- Joins a servo motor to a right-angle reducer inside a round can, and stops the reducer from turning with its output shaft.
- Datum: the reducer's input face, 118 mm from the output shaft's axis. The motor's face lies 22 mm further on.
- Reducer: 70 mm recess, at least 3 mm deep, and four M6 threads on a 90 mm circle.
- Motor: 70 mm pilot, 3 mm long, and four 6.6 mm holes on the same circle.
- An input sleeve 34 mm across passes through the middle.
- The can's bore is 114 mm. The reducer is located by its shaft, not by the can.
- Peak output torque is 250 N·m. Motor heat must reach the can.
- Dry inside; 50 a year.

The reducer hangs on its shaft, so something must push against the can to hold it. At the ring's middle, 129 mm from the shaft, 250 N·m becomes 1.9 kN sideways. A full disc spreads this over the can's bore and carries heat outward as well, which favours aluminium.

I turn it from 6061 bar, 113.8 mm across. The 0.2 mm of play lets shaft and can disagree slightly without loading the reducer's bearings; a film of grease in the gap carries the heat.

A 69.94 mm spigot enters the reducer and a 70.06 mm recess takes the motor's pilot. Rim and recess are cut in one chucking, and the spigot is turned true to them, so the motor lines up with the input. A 60 mm bore clears the sleeve. Four 6.6 mm holes let the motor's screws pass straight into the reducer.

The part in build123d (millimetres):

```python
"""Torque ring. The reducer rides on the shaft; this ring between it and the motor takes its torque, and through a film of grease their heat, to the can."""

import math
from build123d import *

HANGS = (Align.CENTER, Align.CENTER, Align.MAX)
POWER_PORT = 15.88
CLEAR = {3: 3.4, 4: 4.5, 5: 5.5, 6: 6.6, 8: 9, 10: 11, POWER_PORT: 16}
SLIP = 0.06
LEAD_IN = 0.5
PILOT_L = 3
TORQUE_RING_T, TORQUE_RING_PLAY = 22, 0.2
MOTOR_PILOT = 70
MOTOR_BOLTS = 90
CAN_SEAT = 114


def on_top(z, points):
    return [Location((x, y, z)) for x, y in points]


def bolt_circle(d, count, start=0):
    turns = [math.radians(start + 360 * k / count) for k in range(count)]
    return [(d / 2 * math.cos(a), d / 2 * math.sin(a)) for a in turns]


def drill(places, d, depth):
    with Locations(*places):
        Cylinder(d / 2, depth, align=HANGS, mode=Mode.SUBTRACT)


def outline(points, radius=0, plane=Plane.XY):
    """A sketch of a polygon with rounded corners."""
    clockwise = sum((b[0] - a[0]) * (b[1] + a[1]) for a, b in zip(points, [*points[1:], points[0]])) > 0
    with BuildSketch(plane) as sketch:
        Polygon(*(points[::-1] if clockwise else points), align=None)
        if radius:
            fillet(sketch.vertices(), radius)
    return sketch.sketch


def section(*steps):
    """Half section of a turned piece through (diameter, z); a third number chamfers that corner."""
    points = [Vector(step[0] / 2, step[1]) for step in steps]
    edge = []
    for k, (step, point) in enumerate(zip(steps, points)):
        neighbours = (points[k - 1], points[(k + 1) % len(points)])
        edge += [point + (other - point).normalized() * step[2] for other in neighbours] if len(step) > 2 else [point]
    return outline([(p.X, p.Y) for p in edge], plane=Plane.XZ)


MOTOR_SCREWS = bolt_circle(MOTOR_BOLTS, 4, 45)

d, spigot, recess = CAN_SEAT - TORQUE_RING_PLAY, MOTOR_PILOT - SLIP, MOTOR_PILOT + SLIP
with BuildPart() as ring:
    revolve(section((60, -PILOT_L), (spigot, -PILOT_L, LEAD_IN), (spigot, 0), (d, 0, 1), (d, TORQUE_RING_T, 1), (recess, TORQUE_RING_T, LEAD_IN), (recess, 4), (60, 4)))
    drill(on_top(TORQUE_RING_T, MOTOR_SCREWS), CLEAR[6], TORQUE_RING_T)

result = ring.part
```
